A bright frame dresses the front of the drone's tilting camera head, so that it looks like a larger camera. It must not block the lens.

Origin on the tilt axis, x to the side, y up, z forward, in mm. The head's front is flat, at z 8.2. Its outline there is 22.7 wide and 19.7 high about the origin, with 1.86 mm corner radii. The lower corner at -x is cut off from (-11.36, -5.44) to (-6.94, -9.86). The lens is 4.4 across at (-4.6, -1.3) and stands 0.7 proud. Two holes are ready in the 1.1 mm wall: 1.4 across at (-9, 6.8) and 1.2 at (8, 3.05). The head turns from level to straight down above a floor 15.3 below the axis, and nothing may scrape. The only loads are handling and an occasional knock on landing. 200,000 a year.

This is a thin ornamental frame with pegs, so I injection mould it in light ABS, with the frame in the cavity and the pegs in the core.

Its outline follows the head, drawn in 0.15 mm to match the head's draft at the front, so the two edges run flush. The frame is 1.8 mm thick, which puts its face at z 10. With a 0.3 mm chamfer its lower edge turns at a radius of 13.8 mm and clears the floor by 1.5 mm.

Two windows leave a border of about 1.2 mm at the top and on the +x side. The upper one is long and low. The lower one surrounds the lens, whose tip stays 1.1 mm behind the frame's front and so is guarded from a flat knock. Between them runs a bar 1.1 mm wide, which is why the peg on it is only 1 mm across; the one in the corner is 1.2. Both are 1.5 mm long and pass through the wall, for cement.

The model, in FreeCAD:

```python
"""Camera face. Its z = 0 is the head's flat front, 8.2 mm forward of the tilt axis."""

import math
import FreeCAD as App
import Part
from FreeCAD import Vector

PEG = 1.2
HEAD = [(-7, -10), (11.5, -10), (11.5, 10), (-11.5, 10), (-11.5, -5.5)]
FACE_T = 1.8
FACE_WINDOWS = [[(-7.3, 3.6), (10.2, 3.6), (10.2, 8.7), (-6, 8.7)], [(-9.6, -4.6), (-6.2, -7.8), (10.2, -7.8), (10.2, 2.5), (-7.7, 2.5)]]
FACE_PEGS = [(-9, 6.8, PEG), (8, 3.05, 1)]


def inset(points, by):
    """The corners of a polygon whose sides have all moved inward."""
    ring = [Vector(x, y, 0) for x, y in points]
    turn = math.copysign(1, sum(a.cross(b).z for a, b in zip(ring, ring[1:] + ring[:1])))
    moved = []
    for before, here, after in zip(ring[-1:] + ring, ring, ring[1:] + ring[:1]):
        m, n = [Vector(0, 0, turn).cross(side).normalize() for side in (here - before, after - here)]
        corner = here + (m + n) * (by / (1 + m.dot(n)))
        moved.append((corner.x, corner.y))
    return moved


def rounded_prism(points, radius, height):
    """A polygon extruded up from z = 0, with its upright edges rounded."""
    corners = [Vector(x, y, 0) for x, y in points]
    prism = Part.Face(Part.makePolygon(corners + corners[:1])).extrude(Vector(0, 0, height))
    upright = [e for e in prism.Edges if abs(e.CenterOfMass.z - height / 2) < 0.01]
    return prism.makeFillet(radius, upright)


def head_plate(by):
    return rounded_prism(inset(HEAD, by), 2 - by, FACE_T)


face = head_plate(0.15)
face = face.makeChamfer(0.3, [e for e in face.Edges if e.CenterOfMass.z > FACE_T - 0.01])
for window in FACE_WINDOWS:
    face = face.cut(rounded_prism(window, 0.9, FACE_T))
pegs = [Part.makeCylinder(d / 2, 1.5, Vector(x, y, -1.5)) for x, y, d in FACE_PEGS]
face = face.multiFuse(pegs).removeSplitter()

result = face
Part.show(result)
```
